- Six of these close the joint between the upper and lower covers of a drone's body. 1,200 a year.
- Datum: body centre. The joint lies in one level plane and is 1 mm high when closed.
- Each seal covers one sixth of the outline: a straight wall 179 mm from the centre and 112 long, then at each end a short jog out to an arm's face at 192.
- It ends at the 52 mm rubber rings round the arms, which stand 60 degrees apart and are centred on the joint.
- Both covers have 2 mm walls, so the rim is 2 mm wide.
- On one of the six walls a metal cleat, 26 wide, crosses the joint against the inside of the covers, from 177 mm inward. All six seals should be alike.
- Spray mist, rinsing water. The upper cover comes off for service.

A 1 mm joint between two formed covers will not be even, so the seal has to be soft. I cut it from 1.5 mm foam sheet, which the joint squeezes by a third.

The strip follows the covers' outline instead of being a straight tape, because tape would buckle at the jogs beside the arms. Die cutting gives that shape in one stroke. Its outer edge is set 0.3 mm inside the covers, so that it does not show or catch the hose.

It is 4 mm wide, more than the rim, because a 2 mm strip is hard to handle and place. The surplus hangs inside. In the middle of the wall a recess 28 mm long takes that surplus away and leaves 1.7 mm on the rim, which clears the cleat by 1 mm at each end. All six have the recess, so there is one shape to stock.

The ends are cut to meet the rubber rings.

The model, in build123d:

```python
"""Seam seal. It lies on the lower shell's rim, from one root ring to the next."""

import math
from build123d import *

ARM_ANGLES = (0, 60, 120, 180, 240, 300)
SHELL_WALL = 2
FACE_R, FACE_HALF = 192, 38  # the six faces that the arms leave
WALL_R, WALL_HALF = 179, 56  # the recessed walls between them
SHELL_CORNER = 6.5
RING_D = 52
BRACKET_W = 26
SEAL_INSET, SEAL_W, SEAL_T = 0.3, 4, 1.5  # squeezed to the seam's gap


def sin(a):
    return math.sin(math.radians(a))


def cos(a):
    return math.cos(math.radians(a))


def polar(r, a, side=0):
    """The point at r along the direction a, and side to the left of it."""
    return (r * cos(a) - side * sin(a), r * sin(a) + side * cos(a))


def outline(points, plane=Plane.XY):
    with BuildSketch() as sketch:
        with BuildLine():
            Polyline(*points, close=True)
        make_face()
    return plane * sketch.sketch


def corners(sketch, near):
    return [v for v in sketch.vertices() if near(v.X, v.Y)]


def shell_plan(inset=0, face_r=FACE_R, wall_r=WALL_R, halves=(FACE_HALF, WALL_HALF)):
    """The body's outline at the seam: six arm faces and six recessed walls."""
    face, wall = halves
    with BuildSketch() as plan:
        add(outline([p for a in ARM_ANGLES for p in (polar(face_r, a, -face), polar(face_r, a, face), polar(wall_r, a + 30, -wall), polar(wall_r, a + 30, wall))]))
        fillet(corners(plan, lambda x, y: abs(math.hypot(x, y) - math.hypot(face_r, face)) < 0.01), SHELL_CORNER + 2)
        fillet(corners(plan, lambda x, y: abs(math.hypot(x, y) - math.hypot(wall_r, wall)) < 0.01), SHELL_CORNER - 2)
        if inset:
            offset(amount=-inset)
    return plan.sketch


with BuildPart() as seal:
    with BuildSketch():
        add(shell_plan(SEAL_INSET))
        add(shell_plan(SEAL_INSET + SEAL_W), mode=Mode.SUBTRACT)
        add(outline([polar(RING_D, 30), polar(2 * FACE_R, 0, RING_D / 2), polar(2 * FACE_R, 60, -RING_D / 2)]), mode=Mode.INTERSECT)
        Rectangle(2 * (WALL_R - SHELL_WALL), BRACKET_W + 2, rotation=30, mode=Mode.SUBTRACT)  # room for the canopy's cleat
    extrude(amount=SEAL_T, dir=(0, 0, 1))

result = seal.part
```
